When the robot rolls over, a hoop on each side of its camera must meet the ground first. Measure from the floor of the sockets it stands in.

A rail holds both feet, 86 apart, in sockets 15.7 deep. The front socket is 6.1 round. The rear one is 6.1 wide and 7.5 long in the direction of the span. A screw presses on the front leg 6 above the floor. The camera swings up to 92, and the robot's height limit lies at 101.

One hoop must take 195 N downward anywhere on its top. It will scrape along joists and pipes in damp air, and it has to lift out for repair. Quantity: 200 a year.

The sockets call for 6 mm rod. Bright drawn 304 doesn't rust when scraped, and it is polished after bending instead of coated.

The rod's centreline tops out at 93.5, so its upper side is at 96.5, clear above the camera's 92. Each corner is cut at 45° by 16, which lets the hoop slide under a pipe instead of catching on it. That makes four bends of R9, all in one plane.

With the rear foot free to slide, 195 N at mid-span gives 195 × 86 / 4 / 21.2 = 198 MPa. Annealed 304 yields at about 215 and drawn rod higher, so the margin is thin.

Bending scatters the span. The rear slot allows (7.5 − 6) / 2 = 0.75 either way, so the hoop needs no straightening to a tight gauge. Chamfers of 0.4 lead the feet in.

The model, in CadQuery:

```python
"""Roll hoop."""

import math

import cadquery as cq

LEAD_IN = 0.4
DECK_Z = 106
ROD_D = 6
HOOP_SPAN = 86
HOOP_TOP = 202.5
HOOP_CORNER = 16
HOOP_BEND = 9
RAIL_H = 18
SOCKET_DEPTH = 15

HOOP_FOOT = DECK_Z + RAIL_H - SOCKET_DEPTH
HOOP_H = HOOP_TOP - HOOP_FOOT

# Each bend turns 45 degrees; its arc starts and ends this far from the corner
SETBACK = HOOP_BEND * math.tan(math.radians(22.5))
DIAGONAL = SETBACK * math.sqrt(0.5)

side = HOOP_SPAN / 2
shoulder = HOOP_H - HOOP_CORNER
top = side - HOOP_CORNER

hoop_path = (
    cq.Workplane("YZ")
    .moveTo(side, 0)
    .lineTo(side, shoulder - SETBACK)
    .tangentArcPoint((side - DIAGONAL, shoulder + DIAGONAL), relative=False)
    .lineTo(top + DIAGONAL, HOOP_H - DIAGONAL)
    .tangentArcPoint((top - SETBACK, HOOP_H), relative=False)
    .lineTo(-top + SETBACK, HOOP_H)
    .tangentArcPoint((-top - DIAGONAL, HOOP_H - DIAGONAL), relative=False)
    .lineTo(-side + DIAGONAL, shoulder + DIAGONAL)
    .tangentArcPoint((-side, shoulder - SETBACK), relative=False)
    .lineTo(-side, 0)
    .wire()
)

hoop = (
    cq.Workplane("XY", origin=(0, side, 0))
    .circle(ROD_D / 2)
    .sweep(hoop_path)
    .faces("<Z")
    .edges()
    .chamfer(LEAD_IN)
)

result = hoop
```
